- Keeps chips, dust and splashes out of the front bearings of a milling spindle, to IP54. There is no sealing air.
- It turns with the shaft at up to 25,000 rpm, inside a fixed cover.
- Heights run from the nose face. The cover's bore is 54.3 mm from 27.5 mm to the bearing. At 27.5 mm a fixed lip closes in to 47.6 mm.
- Shaft journal: 35.007 mm.
- A 47 mm locknut presses on the part at 28 mm. The part passes this clamping force to the bearing's inner ring at 38 mm. On the bearing's far side that ring rests on a 41 mm spacer.
- The bearing's outer ring, also at 38 mm, stands still and must not be touched.
- Any tilt of the clamped faces would spoil the spindle's 0.005 mm runout.
- Yearly need: 200.

At 54 mm and 25,000 rpm the rim moves at 71 m/s, far too fast for a rubbing seal, so the ring seals by narrow gaps alone.

Five lands of 54 mm run 0.15 mm from the cover's bore. Each is 1 mm wide, with 1.1 mm grooves between them, 1.5 mm deep, where whatever passes one gap loses speed before the next. The front face stands 0.5 mm behind the cover's lip, so splashes must first turn a corner.

The ring is also a spacer. It is 10 mm long, but the wide rim stops at 9.4 mm. Only a 41 mm hub goes on to the bearing, so the inner ring is clamped as by the spacer opposite and the standing outer ring stays 0.6 mm clear.

I turn it from 42CrMo4, blacken it, and grind bore and end faces. The faces must be parallel, or the nut would bend the shaft. The 35.012 mm bore slides on with 0.005 mm of play and so stays balanced.

CAD program (build123d, mm):

```python
"""Labyrinth ring. z = 0 is its front face, 28 mm from the nose face; +z runs to the bearing."""

from build123d import *

FRONT_FIT = 0.007
SNUG = 0.005
FRONT_BORE, FRONT_OD, FRONT_W = FRONT_BEARING = (35, 62, 14)
LAB_L = 10
LAB_D = 54
LAB_STAGES = 5
LAB_LAND = 1
LAB_GROOVE = 1.1
LAB_ROOT_D = 51
LAB_GROOVES = [LAB_LAND + i * (LAB_LAND + LAB_GROOVE) for i in range(LAB_STAGES - 1)]
LAB_RIM_L = LAB_GROOVES[-1] + LAB_GROOVE + LAB_LAND
INNER_SHOULDER = 41
JOURNAL_D = FRONT_BORE + FRONT_FIT
SPACER_BORE = JOURNAL_D + SNUG


def half_section(*corners):
    """The sketch of a turned shape from its (diameter, z) corners."""
    with BuildSketch(Plane.XZ) as section:
        Polygon(*[(d / 2, z) for d, z in corners], align=None)
    return section.sketch


def ring(inner, outer, z, length, mode=Mode.ADD):
    revolve(half_section((inner, z), (outer, z), (outer, z + length), (inner, z + length)), Axis.Z, mode=mode)


with BuildPart() as labyrinth:
    ring(SPACER_BORE, INNER_SHOULDER, 0, LAB_L)
    ring(SPACER_BORE, LAB_D, 0, LAB_RIM_L)
    for z in LAB_GROOVES:
        ring(LAB_ROOT_D, LAB_D, z, LAB_GROOVE, Mode.SUBTRACT)

result = labyrinth.part
```
